Needed: 20,000 a year of a layer that seals 96 bottomless wells against four glass slides. A 0.1 mm double-sided tape bonds each of its faces.

Positions are from the centre of the well pattern.

- Above: a flat polystyrene face, 109 x 73 mm, uneven by up to 0.1 mm. Well openings of 4.2 x 6.2 mm (x, y) lie at 9 mm pitch, 12 x 8. No adhesive may face up into them.
- Ribs 0.7 mm thick stand on that face at x = 0 and ±27, from y = ±33.05 outward. End ribs stand at x = ±53.65. They must locate the layer.
- Below: slides at least 25 x 75 mm, centred at x = ±13.5 and ±40.5, and up to 0.65 mm off in x.
- Frame to glass, tapes included: at most 1.4 mm.
- Each slide is pressed on with 100 N. Heat moves its ends 0.075 mm against the frame.
- Aqueous buffers, 4 to 50 °C.

The layer has to yield in shear and take up an uneven face, so it is silicone of 20 Shore A, 1 mm thick. The 0.075 mm of thermal movement is then a shear of 7.5%. With the tapes it fills 1.2 mm.

Calendered sheet has an even thickness, and one stroke of a machined solid steel die cuts the outline and all 96 holes. A steel-rule die is cheaper, but places its cuts only to about 0.25 mm, too coarse for the 0.15 mm gaps below.

The holes are 4.5 x 6.5 mm, 0.15 mm back from the well openings on every side. Six slots, 1 mm wide and 3.5 mm long, go over the ribs with 0.15 mm a side, so a shifted layer still keeps its adhesive out of the wells. The 107 mm length leaves the same gap at the end ribs.

With slide and layer shifted apart, the outer holes keep 12.5 - 0.65 - 0.15 - 11.25 = 0.45 mm of cover. The narrowest web, along the long edges, is 1.5 mm, which keeps the sheet in one piece during handling.

CAD program (build123d, mm):

```python
"""Gasket."""

from build123d import *

COLUMNS, ROWS, PITCH = 12, 8, 9
FOOT_L = 4.2
FOOT_W = 6.2
SLIDES, SLIDE_PITCH = 4, 3 * PITCH
GASKET_L, GASKET_W, GASKET_T, GASKET_R = 107, 72.5, 1, 1.5
SET_BACK, CUT_R = 0.15, 0.5  # the holes stand back from the wells' feet, so no adhesive faces up
HOLE_L, HOLE_W = FOOT_L + 2 * SET_BACK, FOOT_W + 2 * SET_BACK
SLOT_L = 3.5
SLOT_W = 1


def seal_outline():
    """The plan of the gasket, with slots for the ribs at x = 0 and ±27."""
    with BuildSketch() as plan:
        RectangleRounded(GASKET_L, GASKET_W, GASKET_R)
        with GridLocations(SLIDE_PITCH, GASKET_W, SLIDES - 1, 2):
            SlotOverall(2 * SLOT_L, SLOT_W, rotation=90, mode=Mode.SUBTRACT)
    return plan.sketch


thickness = GASKET_T

with BuildPart() as layer:
    with BuildSketch():
        add(seal_outline())
        with GridLocations(PITCH, PITCH, COLUMNS, ROWS):
            RectangleRounded(HOLE_L, HOLE_W, CUT_R, mode=Mode.SUBTRACT)
    extrude(amount=thickness)

result = layer.part
```
